- Guards the inertial sensor on the front of a dancing robot's pelvis against knocks from hands and props.
- Origin: the waist's roll axis on the pelvis's flat front face; y up.
- Sensor: 22 mm wide, 24 mm high and 11 mm deep, centred at y = −8. Its two fixing ears reach x = ±18.5 and are 2 mm thick.
- A 3 mm cable leaves the sensor's side at y = 0, close to the face.
- The face has M3 threads on the centre line at y = 25 and y = −46.
- Below the sensor the pelvis narrows to a V, and the shield should follow that line.
- It carries no load from the robot. Dry indoor use, in full view.
- 100 a year.

With no load to carry, the shield only has to clear the sensor and look right on the V. It is printed in PA12 powder: at this number a mould isn't worth making.

The outline is a drop, 62 mm wide at the top and 18 mm at the foot, which follows the pelvis. It stands 15 mm high with a 2.5 mm wall, so 12.5 mm remains inside and the 11 mm sensor ends 1.5 mm below the roof. The outer rim is rounded to 7 mm, so a passing hand slides off.

Two bosses stand on the centre line above and below the sensor. Their M3 heads are sunk, with 3 mm of plastic under them. Notches 8 mm wide and 5 mm high in both flanks let the cable out on either side. A keyhole window, up to 24 mm wide, opens the roof over the sensor, so the shield stops a hand or a broad prop but not a fingertip.

The model, in build123d:

```python
"""Pelvis shield."""

import math
from build123d import *

CLEARANCE = {2: 2.4, 3: 3.4, 4: 4.5, 5: 5.5, 6: 6.6}
COUNTERBORE = {2: 4.4, 3: 6.2, 4: 8, 5: 9.5, 6: 11}
WALL = 2.5
BOSS = 9
BOSS_GRIP = 3
SHIELD, SHIELD_HEIGHT, SHIELD_SCREWS = [(0, 3, 31), (0, -50, 9)], 15, [(0, 25), (0, -46)]


def belt(*circles):
    """The face inside a belt laid anticlockwise round circles (u, v, r). A negative radius presses in from outside."""
    runs = []
    for (u, v, r), (u2, v2, r2) in zip(circles, [*circles[1:], circles[0]]):
        angle = math.atan2(v2 - v, u2 - u) - math.acos(max(-1, min(1, (r - r2) / math.hypot(u2 - u, v2 - v))))
        out = Vector(math.cos(angle), math.sin(angle))
        runs.append((Vector(u, v) + out * r, Vector(u2, v2) + out * r2, Vector(-out.Y, out.X)))
    edges = []
    for (start, end, way), (onward, _, _) in zip(runs, runs[1:] + runs[:1]):
        edges += [Edge.make_line(start, end)] if (end - start).length > 1e-5 else []
        edges += [Edge.make_tangent_arc(end, way, onward)] if (onward - end).length > 1e-5 else []
    return Face(Wire(edges))


def outline(corners):
    """A polygon of corners (u, v) or (u, v, radius)."""
    if sum(a[0] * b[1] - a[1] * b[0] for a, b in zip(corners, corners[1:] + corners[:1])) < 0:
        corners = corners[::-1]
    circles = []
    for before, (u, v, *radius), after in zip(corners[-1:] + corners[:-1], corners, corners[1:] + corners[:1]):
        back, onward = ((Vector(*p[:2]) - Vector(u, v)).normalized() for p in (before, after))
        r = radius[0] if radius else 0
        centre = Vector(u, v) + (back + onward) * (r / abs(back.cross(onward).Z) if r else 0)
        circles.append((centre.X, centre.Y, math.copysign(r, onward.cross(back).Z)))
    return belt(*(c for c, onward in zip(circles, circles[1:] + circles[:1]) if math.dist(c, onward) > 1e-6))


def panel(u0, u1, v0, v1, radius=0):
    return outline([(u0, v0, radius), (u1, v0, radius), (u1, v1, radius), (u0, v1, radius)])


def disc(d, u=0, v=0):
    return Face(Wire.make_circle(d / 2, Plane((u, v, 0))))


def discs(d, spots):
    return Sketch([disc(d, *spot) for spot in spots])


def along(plane, sketch, start, end, mode=Mode.ADD, rims=(0, 0)):
    """Extrudes a sketch between two heights over a plane. rims rounds the edges at its start and its end."""
    solid = extrude(plane.offset(start) * sketch, abs(end - start), dir=plane.z_dir * math.copysign(1, end - start), mode=Mode.PRIVATE)
    for radius, height in zip(rims, (start, end)):
        if radius:
            solid = solid.fillet(radius, [e for e in solid.edges() if all(abs((e @ t - plane.origin).dot(plane.z_dir) - height) < 1e-4 for t in (0, 0.5, 1))])
    return solid if mode == Mode.PRIVATE else add(solid, mode=mode)


def along_x(sketch, start, end, mode=Mode.ADD, rims=(0, 0)):
    return along(Plane.YZ, sketch, start, end, mode, rims)


def along_z(sketch, start, end, mode=Mode.ADD, rims=(0, 0)):
    return along(Plane.XY, sketch, start, end, mode, rims)


def screw_holes(plane, size, spots, grip, room=0):
    """Clearance holes over the face that is screwed down, counterbored from grip up to room."""
    along(plane, discs(CLEARANCE[size], spots), 0, grip, Mode.SUBTRACT)
    if room:
        along(plane, discs(COUNTERBORE[size], spots), grip, room, Mode.SUBTRACT)


def posts(plane, spots, height=120):
    """Screw bosses, to be left standing in a cover's room."""
    return along(plane, discs(BOSS, spots), 0, height, Mode.PRIVATE)


with BuildPart() as shield:
    along_z(belt(*SHIELD), 0, SHIELD_HEIGHT, rims=(0, 7))
    room = along_z(belt(*((u, v, r - WALL) for u, v, r in SHIELD)), 0, SHIELD_HEIGHT - WALL, Mode.PRIVATE, rims=(0, 7 - WALL))
    add(room - posts(Plane.XY, SHIELD_SCREWS), mode=Mode.SUBTRACT)
    along_z(belt((0, 6, 7), (0, -15, 12)), 2, SHIELD_HEIGHT, Mode.SUBTRACT)
    along_x(panel(-4, 4, -1, 5, 2), -40, 40, Mode.SUBTRACT)
    screw_holes(Plane.XY, 3, SHIELD_SCREWS, BOSS_GRIP, SHIELD_HEIGHT)

result = shield.part
```
